A foot on a powered walking aid must stay down on its plate while a spring lifts the toes; this half of the instep binding carries the buckle. It starts on the outside of a plastic heel cup whose wall is upright, 65 mm from the foot's middle and 4 mm thick, with two 4.2 mm rivet holes 18 mm above the plate and 18 mm apart. It ends over the middle of the instep, about 92 mm above the plate, under a cam buckle for 38 mm webbing. The buckle is 30 mm long, sits centred on the foot's middle and is held by one 4 mm rivet. The pull reaches 300 N. It gets sweaty and is wiped often; 60 a year.

The buckle sets the width, so I use 38 mm polyester webbing, 2 mm thick, cut to length from the roll with a hot knife. The holes are punched hot too, as raw edges would fray and let the rivets pull out. It needs no tool of its own.

The strap begins 6 mm above the plate, which leaves 12 mm of webbing below the rivets so that they don't tear out. Two rivets, 18 mm apart, keep it from swivelling and share the 300 N at 150 N each. It runs 46 mm straight up, turns over the foot at about 40 mm radius and goes 40 mm across. That brings its end 15 mm past the middle, so the whole 30 mm of the buckle lies on webbing and its base doesn't press on the foot.

A single 4.2 mm hole takes the buckle's rivet on the foot's middle line. That rivet carries the whole 300 N, twice as much as each lower one, with 15 mm of webbing beyond it. I have no strength figure for such a hole, so a sample must hold 600 N before the batch is cut. The rivet's head also stands about 2.4 mm out under the strap, and on bare webbing it would press on the instep. So a pad of firm closed-cell EVA foam, 6 mm thick, 38 mm wide and 40 mm long, is glued under this end with waterproof contact adhesive. The 7 mm head sits in a 10 mm hole in it, 3.6 mm below the pad's face. At 300 N the strap, bent round 40 mm, presses on the foot with about 300 / (40 × 38) = 0.2 N/mm². Foam of about Shore A 50, as in shoe soles, gives less than half its thickness at that, so the head stays at least 3 - 2.4 = 0.6 mm clear. The cut length is about 150 mm. The pad and all holes are symmetrical about the strap's centreline, so the same strap fits left and right feet.

The model, in FreeCAD:

```python
"""Instep strap, with the foam pad under its buckle.

x runs up the heel cup's wall from the strap's lower end, which is 6 mm above the plate. y runs along the foot, from midway between the two rivets.
z points outward from the wall's outside, so the foot's middle is at z = -65.
"""

import FreeCAD as App
import Part
from FreeCAD import Vector
import math

WEB_W = 38
WEB_T = 2
FOOT_HALF = 65
RIVET_Z = 18
RIVET_PITCH = 18
X, Y, Z = Vector(1, 0, 0), Vector(0, 1, 0), Vector(0, 0, 1)

BUCKLE_L = 30
BINDING_Z = 6
height, r = 86, 40
PAD_T, PAD_L, PAD_HOLE = 6, 40, 10

bend_x = height - r
end_z = -FOOT_HALF - BUCKLE_L / 2


def spot(x, z):
    return Vector(x, -WEB_W / 2, z)


def bend(radius):
    """The strap's quarter bend at that radius, from the wall down to the buckle's end."""
    mid = radius * math.sqrt(0.5)
    return Part.Arc(
        spot(bend_x, radius - r),
        spot(bend_x + mid, mid - r),
        spot(bend_x + radius, -r),
    ).toShape()


side = Part.Face(Part.Wire([
    Part.makeLine(spot(0, 0), spot(bend_x, 0)),
    bend(r),
    Part.makeLine(spot(height, -r), spot(height, end_z)),
    Part.makeLine(spot(height, end_z), spot(height + WEB_T, end_z)),
    Part.makeLine(spot(height + WEB_T, end_z), spot(height + WEB_T, -r)),
    bend(r + WEB_T),
    Part.makeLine(spot(bend_x, WEB_T), spot(0, WEB_T)),
    Part.makeLine(spot(0, WEB_T), spot(0, 0)),
]))
strap = side.extrude(Y * WEB_W)

# A foam pad, glued under the strap's end; the head of the buckle's rivet, 7 wide and 2.4 high, sinks in its hole.
pad = Part.makeBox(PAD_T, WEB_W, PAD_L, Vector(height - PAD_T, -WEB_W / 2, end_z))
strap = strap.fuse(pad).removeSplitter()

holes = [
    Part.makeCylinder(4.2 / 2, WEB_T + 2, Vector(RIVET_Z - BINDING_Z, y, -1), Z)
    for y in (-RIVET_PITCH / 2, RIVET_PITCH / 2)
]
holes.append(Part.makeCylinder(PAD_HOLE / 2, PAD_T, Vector(height - PAD_T, 0, -FOOT_HALF), X))
holes.append(Part.makeCylinder(4.2 / 2, WEB_T + 2, Vector(height - 1, 0, -FOOT_HALF), X))
for hole in holes:
    strap = strap.cut(hole)

result = strap.removeSplitter()
Part.show(result)
```
